This part carries an 11 kW motor on its machine and holds the front shaft bearing. Stations run rearward from the mounting face, on the shaft axis; x is right and y up, seen from behind.

- Machine: 220 square, pilot 200 h7 and 4 high, four M12 screws on a 235 circle on the diagonals, heads behind.
- Motor frame: face at station 18, bore 190, M8 threads at (±58, ±97), 5 mm dowel at (97, 54). A 185 x 2 O-ring seals the bore.
- Bearing 45 x 100 x 25 from station 10; a ring behind it, 122 outside, has four M5 threads on a 112 circle, on the diagonals, and must clamp it.
- Shaft seal 62 outside, 8 wide, from station -4. A circlip turns between seal and bearing.
- The winding reaches forward to station 19 between radii 65 and 84.
- Loads: 2,500 N radial at the bearing, 588 N axial, 175 N m. The bearing seat must stay tight when hot.
- 2,500 a year.

The bearing seat must grow with the steel bearing, so the flange is cast iron. It is sand cast, then turned and milled on its seats.

The winding needs a hollow around the bearing boss. Its floor is at station 8, which leaves 12 mm of iron with the pilot. Eight ribs stiffen it up to station 14, 5 short of the winding.

The boss ends at 34.8, 0.2 below the rear face of a bearing of full width, so that the ring clamps the bearing and not the boss. The bearing may be up to 0.12 narrow: a boss only 0.1 below would then stand 0.02 proud and leave the bearing loose. The boss is turned to 24.8 ± 0.03 from the bearing's shoulder, which leaves a gap of 0.05 to 0.23. A 2 mm lip stops the seal, and a 90 bore behind it gives the circlip room.

The spigot is turned to 190 j6, drawn as 189.98, and is 6 long, with an O-ring groove of 186.9 floor diameter: a squeeze of about 22%. The corners are thinned to 16 and spot-faced for the M12 heads. The M8 and M5 heads are sunk from the front, so nothing stands proud of the mounting face or pilot.

CAD program (FreeCAD, mm):

```python
"""Flange."""

import math
import FreeCAD as App
import Part
from FreeCAD import Vector

CLEAR = {3: 3.4, 4: 4.5, 5: 5.5, 6: 6.6, 8: 9.0}
LEAD_IN = 0.5
SQUARE = 220
HALF = SQUARE / 2
FRAME_AT = 18
FRAME_BORE, FRAME_OD = 190, 200  # the spigot enters the frame's bore
RAIL_OUT = 70
NOTCH_R = 12
TIE_X = 58
TIE_Y = 97
TIE_SPOTS = [(i * TIE_X, j * TIE_Y) for i in (-1, 1) for j in (-1, 1)]
DOWEL_D = 5
DOWEL_SPOT = (97, 54)
DOWEL_HOLE = 6
FLANGE_T, CORNER_T, FLANGE_R = FRAME_AT, 16, 24
PILOT_D, PILOT_H = 200, 4
BOLT_CIRCLE, BOLT_HOLE, SPOT_D, SPOT_DEPTH = 235, 13.5, 25, 0.5
TIE_SINK_D, TIE_SINK = 15, 9
SPIGOT_D, SPIGOT_LEN, SPIGOT_BORE = FRAME_BORE - 0.02, 6, 178  # drawn 0.02 under the bore; turned to 190 j6, a transition fit in an H7 bore, which the screws draw home
RING_GROOVE_D = 186.9
RING_GROOVE_W = 2.65
RING_GROOVE_AT = 1.5
WEB_AT, BOSS_D, RIBS, RIB_T, RIB_TOP = 8, 122, 8, 8, 14
SEAL_D, SEAL_W, SEAL_STOP_D, SEAL_STOP_T, CLIP_ROOM_D = 62, 8, 56, 2, 90
FRONT_BEARING, FRONT_BEARING_AT = (45, 100, 25), 10
RETAINER_AT = FRONT_BEARING_AT + FRONT_BEARING[2]
BOSS_TOP = RETAINER_AT - 0.2  # the retainer bears on the outer ring, even if the bearing is 0.12 narrow
RETAINER_CIRCLE = 112
RETAINER_SINK_D, RETAINER_SINK = 10, 6

ORIGIN = Vector(0, 0, 0)
X, Y, Z = Vector(1, 0, 0), Vector(0, 1, 0), Vector(0, 0, 1)
THROUGH = 60  # longer than any hole


def polar(radius, degrees):
    return radius * math.cos(math.radians(degrees)), radius * math.sin(math.radians(degrees))


def lean(height, degrees):
    return height * math.tan(math.radians(degrees))


def four(diameter):
    """Four places on the diagonals of a bolt circle."""
    return [polar(diameter / 2, 45 + 90 * k) for k in range(4)]


def outline(points, across=X, up=Y):
    """A face through corners (x, y), or (x, y, radius) where one is rounded."""
    spots = [across * p[0] + up * p[1] for p in points]
    corners = []
    for i, p in enumerate(points):
        spot = spots[i]
        if len(p) == 2:
            corners.append([spot])
            continue
        radius = p[2]
        back = (spots[i - 1] - spot).normalize()
        ahead = (spots[(i + 1) % len(spots)] - spot).normalize()
        half = back.getAngle(ahead) / 2
        reach = radius / math.tan(half)
        middle = (back + ahead).normalize() * (radius / math.sin(half) - radius)
        corners.append([spot + back * reach, spot + middle, spot + ahead * reach])
    edges = []
    for corner, following in zip(corners, corners[1:] + corners[:1]):
        if len(corner) == 3:
            edges.append(Part.Arc(*corner).toShape())
        edges.append(Part.LineSegment(corner[-1], following[0]).toShape())
    return Part.Face(Part.Wire(edges))


def turned(points):
    """A round piece, through corners (radius, z) of its half section."""
    return outline(points, X, Z).revolve(ORIGIN, Z, 360)


def blind_hole(diameter, depth):
    """A hole down from Z = 0 that ends in the point of a 140 degree drill."""
    r = diameter / 2
    return turned([(0, 0), (r, 0), (r, -depth), (0, -depth - lean(r, 20))])


def counterbore(point, way, diameter, sink_d, sink):
    """The two cylinders of a through hole with a flat sink, from a point on the surface."""
    return [Part.makeCylinder(diameter / 2, THROUGH, point, way),
            Part.makeCylinder(sink_d / 2, sink + 1, point - way, way)]


def corner_notches():
    """The four corner notches that leave room for the mounting bolts."""
    far = HALF + 10
    notch = outline([(RAIL_OUT, RAIL_OUT, NOTCH_R), (far, RAIL_OUT), (far, far), (RAIL_OUT, far)])
    notch = notch.extrude(Z * (FLANGE_T - CORNER_T)).translated(Z * CORNER_T)
    return [notch.rotated(ORIGIN, Z, 90 * k) for k in range(4)]


def flange_pocket():
    """The cast hollow between the bearing boss and the spigot, less its ribs."""
    top = BOSS_TOP + 5
    pocket = turned([(BOSS_D / 2 + lean(BOSS_TOP - WEB_AT, 2), WEB_AT, 4), (SPIGOT_BORE / 2, WEB_AT, 4),
                     (SPIGOT_BORE / 2 + lean(top - WEB_AT, 2), top), (BOSS_D / 2 - lean(top - BOSS_TOP, 2), top)])
    flank = [(RIB_T, WEB_AT - 1), (RIB_T, WEB_AT), (RIB_T / 2 + 0.8, WEB_AT, 3), (RIB_T / 2, RIB_TOP, 2)]
    section = outline(flank + [(-y, *rest) for y, *rest in flank[::-1]], Y, Z)
    rib = section.extrude(X * (PILOT_D / 2))
    for k in range(RIBS):
        pocket = pocket.cut(rib.rotated(ORIGIN, Z, k * 360 / RIBS))
    return pocket.removeSplitter()


seat, top, groove = FRONT_BEARING[1] / 2, FLANGE_T + SPIGOT_LEN, FLANGE_T + RING_GROOVE_AT
seal_floor = SEAL_W - PILOT_H

flange = outline([(-HALF, -HALF, FLANGE_R), (HALF, -HALF, FLANGE_R), (HALF, HALF, FLANGE_R), (-HALF, HALF, FLANGE_R)]).extrude(Z * FLANGE_T)
flange = flange.cut(corner_notches())

# pilot, spigot and bearing boss
pilot = turned([(0, -PILOT_H), (PILOT_D / 2 - LEAD_IN, -PILOT_H), (PILOT_D / 2, LEAD_IN - PILOT_H), (PILOT_D / 2, 0), (0, 0)])
spigot = turned([(0, FLANGE_T), (SPIGOT_D / 2, FLANGE_T), (SPIGOT_D / 2, top - LEAD_IN), (SPIGOT_D / 2 - LEAD_IN, top),
                 (BOSS_D / 2 + 5, top), (BOSS_D / 2 + 5, BOSS_TOP), (0, BOSS_TOP)])
flange = flange.fuse(pilot).fuse(spigot).removeSplitter()
flange = flange.cut(turned([(RING_GROOVE_D / 2, groove), (FRAME_OD / 2, groove),
                            (FRAME_OD / 2, groove + RING_GROOVE_W), (RING_GROOVE_D / 2, groove + RING_GROOVE_W)]))
flange = flange.cut(flange_pocket())

# seats of the seal and the bearing
flange = flange.cut(turned([(0, -PILOT_H), (SEAL_D / 2 + LEAD_IN, -PILOT_H), (SEAL_D / 2, 1 - PILOT_H), (SEAL_D / 2, seal_floor), (SEAL_STOP_D / 2, seal_floor),
                            (SEAL_STOP_D / 2, seal_floor + SEAL_STOP_T), (CLIP_ROOM_D / 2, seal_floor + SEAL_STOP_T), (CLIP_ROOM_D / 2, FRONT_BEARING_AT),
                            (seat, FRONT_BEARING_AT), (seat, BOSS_TOP - LEAD_IN), (seat + LEAD_IN, BOSS_TOP), (0, BOSS_TOP)]))

holes = []
for x, y in four(BOLT_CIRCLE):
    holes += counterbore(Vector(x, y, CORNER_T), -Z, BOLT_HOLE, SPOT_D, SPOT_DEPTH)
for x, y in TIE_SPOTS:
    holes += counterbore(Vector(x, y, 0), Z, CLEAR[8], TIE_SINK_D, TIE_SINK)
for x, y in four(RETAINER_CIRCLE):
    holes += counterbore(Vector(x, y, -PILOT_H), Z, CLEAR[5], RETAINER_SINK_D, RETAINER_SINK)
holes.append(blind_hole(DOWEL_D + 0.1, DOWEL_HOLE + 1).translated(Vector(*DOWEL_SPOT, FLANGE_T)))
for hole in holes:
    flange = flange.cut(hole)

result = flange.removeSplitter()
Part.show(result)
```
